A bench furnace has its controls low on the front, where a sleeve can brush them. This part carries them behind a window in the 1.2 mm steel front sheet. Datum: the window's centre on the sheet's back; x right, y up, in mm.

- Window: 84 × 32, corner radius 0.5.
- The sheet has two M3 studs, 12 long, at x ±49, y 0. Each foot is 4.5 in diameter and 0.8 high.
- Two push buttons at x −27.5 and −4, y −1.5: caps 13 square and 5 high, bodies M10×0.75.
- A 230 V power switch at x 24, y −1.5: cap 18 square and 5 high, body M16×1.
- No cap may stand out past the sheet's front.
- A cover over the switch's live tags is held from behind by two M3 screws at x 24, y −23.5 and 20.5. They reach 6 deep.
- Room behind the sheet: x ±60, y −32 to 33.
- 40 a year.

The caps must hide behind the sheet's face, and a live switch sits among them, so the panel is a block of insulating plastic with a pocket. It is milled from black rigid PVC sheet, which needs no paint and no mould. Acetal mills and taps as well, but it burns readily (UL 94 HB), and a loose joint at a 230 V tag can grow hot enough to light it. So the PVC is ordered with a rating of V-0 at the floor's 3 mm.

The pocket is 4 mm deep. With the 1.2 mm sheet that makes 5.2 mm, so the 5 mm caps end 0.2 mm behind the face. At 85 × 33 mm it is half a millimetre wider than the window on each side, which hides its edge along the sides. In the corners a 2.5 mm radius would still show by 0.1 mm. At 1.5 mm the edge lies 0.3 mm outside the window there, so it stays hidden even with the panel 0.2 mm off centre in the play of its stud holes.

The block is 7 mm thick. That leaves a 3 mm floor for the switches' nuts to clamp, and full-depth M3 threads outside the pocket for the 6 mm reach of the cover's screws. Recesses 5 mm wide and 1.2 mm deep clear the studs' feet, so the panel lies flat on the sheet.

The outline is 110 × 52 mm. Beside the lower cover thread only 1 mm of plastic remains; this is its weakest spot.

The model, in build123d:

```python
"""Switch panel, of black rigid PVC sheet, UL 94 V-0 at 3 mm. Lies behind the fascia's window; z points to the front."""

from build123d import *

UP = (0, 0, 1)
RIGHT = (1, 0, 0)
CLEAR = {2: 2.4, 2.5: 2.9, 3: 3.4, 4: 4.5, 5: 5.5, 6: 6.6}  # ISO 273 medium
STUD_FLANGE = 0.8  # the foot of a weld stud
WINDOW, WINDOW_AT, WINDOW_SUNK, PANEL_T = (84, 32), (50, 51), 4, 7
BUTTONS_X, BUTTON_Z, POWER_X = (22.5, 46), 49.5, 74
PANEL_STUDS_X = (WINDOW_AT[0] - 49, WINDOW_AT[0] + 49)  # welded on behind the fascia
SWITCH_COVER_SCREWS = [(0, -22), (0, 22)]


def at(x, y, z, way=UP):
    """A place whose z axis points the given way: out of a hole, toward a screw's head."""
    return Location(Plane((x, y, z), x_dir=RIGHT if abs(way[0]) < 1e-6 else Vector(UP).cross(Vector(way)), z_dir=way))


def level(points, z, way=UP, frame=Location()):
    return [frame * at(x, y, z, way) for x, y in points]


def about(centre, points):
    return [(centre[0] + u, centre[1] + v) for u, v in points]


UNDER = (Align.CENTER, Align.CENTER, Align.MAX)


def block(x, y, z, r=0, mode=Mode.ADD):
    """A block over three spans, with upright corners of radius r."""
    with BuildSketch(Plane((sum(x) / 2, sum(y) / 2, min(z)))) as sketch:
        size = abs(x[1] - x[0]), abs(y[1] - y[0])
        RectangleRounded(*size, r) if r else Rectangle(*size)
    extrude(sketch.sketch, amount=abs(z[1] - z[0]), mode=mode)


def drill(places, d, deep, lead=0):
    """Holes below the places; lead is the chamfer at the mouth."""
    with Locations(*places):
        Cylinder(d / 2, deep, align=UNDER, mode=Mode.SUBTRACT)
        if lead:
            Cone(d / 2, d / 2 + lead, lead, align=UNDER, mode=Mode.SUBTRACT)


def window(places, w, h, deep, r=0):
    """Rectangular cut-outs below the places; with r = None, slots with round ends."""
    with BuildSketch(*(Plane(p) for p in places)) as sketch:
        if r is None:
            SlotOverall(max(w, h), min(w, h), rotation=90 * (h > w))
        else:
            RectangleRounded(w, h, r) if r else Rectangle(w, h)
    extrude(sketch.sketch, amount=-deep, mode=Mode.SUBTRACT)


with BuildPart() as part:
    block((-55, 55), (-26, 26), (-PANEL_T, 0), 3)
    window([at(0, 0, 0)], WINDOW[0] + 1, WINDOW[1] + 1, WINDOW_SUNK, 1.5)  # hidden in the window's corners, even 0.2 off centre
    drill(level([(x - WINDOW_AT[0], BUTTON_Z - WINDOW_AT[1]) for x in BUTTONS_X], 0), 10.2, PANEL_T)
    drill([at(POWER_X - WINDOW_AT[0], BUTTON_Z - WINDOW_AT[1], 0)], 16.2, PANEL_T)
    drill(level([(x - WINDOW_AT[0], 0) for x in PANEL_STUDS_X], 0), CLEAR[3], PANEL_T)
    drill(level([(x - WINDOW_AT[0], 0) for x in PANEL_STUDS_X], 0), 5, STUD_FLANGE + 0.4)
    drill(level(about((POWER_X - WINDOW_AT[0], BUTTON_Z - WINDOW_AT[1]), SWITCH_COVER_SCREWS), 0), 3, PANEL_T)  # M3

result = part.part
```
